- This part joins an air tube to a thin adhesive membrane and lets the membrane wrap a ball of 30 mm. Under vacuum it must come down onto the membrane's back and still pass air to all of it.
- Datum: the plane of the membrane bond (z = 0) and the tube's axis.
- Membrane: a flexible disc, 18 mm across, bonded round its edge only.
- Tube: 2.5 mm outside, 1.5 mm bore, glued in from above.
- Retaining ring: 3.8 mm bore, z 4.7 to 7.7, stretched on from above. The part hangs on its top edge.
- Pocket above the ring: 6.4 mm across, z 7.6 to 9.5.
- Backing disc: underside a 10° cone, z 1.46 at radius 10 mm, rising to a 4.6 mm bore with a 1.6 mm edge radius.
- Air: 52 kPa below ambient to 3.6 kPa above.
- Pull along the axis: up to 3.6 N.
- Indoors; 20 a year.

An 18 mm face must drop 3 mm at its edge to follow a 30 mm ball, so the chamber is moulded in gel-soft silicone, Shore 00-50, with 0.6 mm walls.

The roof is a 10° cone that lies 0.1 mm under the backing disc. At the rim the wall turns inward to a lip 16 mm across, which gives the membrane a flat ring to bond to.

A bare roof would shut its own port when it came down. So 288 posts, 0.4 mm across and 0.3 mm high, stand on a 0.8 mm grid and leave channels between them.

The 3.8 mm stem has a 2.6 mm bore, with 0.1 mm of play for adhesive. The tube stops on a shoulder with a 1.5 mm port. At 3.6 N the stem bears 0.6 MPa over its 6.0 mm², and the roof thickens toward it.

A 5.4 mm flare hangs on the ring. It tapers to 3.7 mm at the top, so the ring slides on.

CAD program (FreeCAD, mm):

```python
"""Soft chamber."""

import math
import FreeCAD as App
import Part
from FreeCAD import Vector

CHAMBER_D, RIM_R = 18, 0.4
WALL = 0.6
ROOF_SLOPE, ROOF_H = 10, 1.1  # the roof's inside is so high over the lip's edge
LIP_D, LIP_H = 16, 0.35  # the lip carries the membrane
ROOT_D, ROOT_SLOPE, ROOT_R = 7, 20, 1.2  # the roof thickens toward the stem
STEM_H = 7.7
FLARE_D, FLARE_TOP_D, FLARE_H, FLARE_LAND, FLARE_R = 5.4, 3.7, 1, 0.2, 0.2
TUBE_PLAY, STEM_LEAD_IN = 0.1, 0.3  # round the tube, on diameter, and at the mouth of the bore
SHOULDER_T = 0.5  # the tube stops on it, so far above the roof's inside
POST_D, POST_H, POST_PITCH = 0.4, 0.3, 0.8  # spacer posts on a square grid
POST_FIELD = (1, 7.7)  # least and largest radius of a post's centre
TUBE_D, TUBE_BORE = 2.5, 1.5
STEM_BORE = TUBE_D + TUBE_PLAY
STEM_D = STEM_BORE + 2 * WALL


def tan(degrees):
    return math.tan(math.radians(degrees))


def roof_inside(r):
    return ROOF_H + (LIP_D / 2 - r) * tan(ROOF_SLOPE)


def roof_outside(r):
    return roof_inside(r) + WALL * math.hypot(1, tan(ROOF_SLOPE))


def tube_seat():
    """The height of the shoulder in the stem."""
    return roof_inside(TUBE_BORE / 2) + SHOULDER_T


def section(*corners):
    """A half section to revolve about Z. A corner is (radius, height), with a third number where it is rounded."""
    points = [Vector(corner[0], 0, corner[1]) for corner in corners]
    bends = []  # the start, middle and end of each corner's arc, or just the point of a sharp corner
    for i, corner in enumerate(corners):
        point = points[i]
        if len(corner) == 2:
            bends.append([point])
            continue
        radius = corner[2]
        back = (points[i - 1] - point).normalize()
        ahead = (points[(i + 1) % len(points)] - point).normalize()
        half = back.getAngle(ahead) / 2
        start = point + back * (radius / math.tan(half))
        middle = point + (back + ahead).normalize() * (radius / math.sin(half) - radius)
        end = point + ahead * (radius / math.tan(half))
        bends.append([start, middle, end])
    edges = []
    for i, bend in enumerate(bends):
        edges.append(Part.LineSegment(bends[i - 1][-1], bend[0]).toShape())
        if len(bend) == 3:
            edges.append(Part.Arc(*bend).toShape())
    return Part.Face(Part.Wire(edges))


rim, lip, root, stem, bore, port = CHAMBER_D / 2, LIP_D / 2, ROOT_D / 2, STEM_D / 2, STEM_BORE / 2, TUBE_BORE / 2
top = STEM_H + FLARE_H
count = int(POST_FIELD[1] / POST_PITCH)  # to each side of the middle
steps = [i * POST_PITCH for i in range(-count, count + 1)]
grid = [Vector(x, y, 0) for x in steps for y in steps]
posts = [Vector(p.x, p.y, roof_inside(p.Length) - POST_H) for p in grid if POST_FIELD[0] < p.Length < POST_FIELD[1]]
chamber = section(
    (lip, 0), (rim, 0, RIM_R), (rim, roof_outside(rim), WALL + RIM_R), (root, roof_outside(root)),
    (stem, roof_outside(root) + (root - stem) * tan(ROOT_SLOPE), ROOT_R), (stem, STEM_H, FLARE_R),
    (FLARE_D / 2, STEM_H), (FLARE_D / 2, STEM_H + FLARE_LAND), (FLARE_TOP_D / 2, top),
    (bore + STEM_LEAD_IN, top), (bore, top - STEM_LEAD_IN), (bore, tube_seat()), (port, tube_seat()), (port, roof_inside(port)),
    (rim - WALL, roof_inside(rim - WALL), RIM_R), (rim - WALL, LIP_H, LIP_H / 2), (lip, LIP_H, LIP_H / 2),
).revolve(Vector(0, 0, 0), Vector(0, 0, 1), 360)
# The posts keep the port and the air channels open when the roof lies on the membrane
chamber = chamber.multiFuse([Part.makeCylinder(POST_D / 2, POST_H + WALL / 2, p) for p in posts]).removeSplitter()

result = chamber
Part.show(result)
```
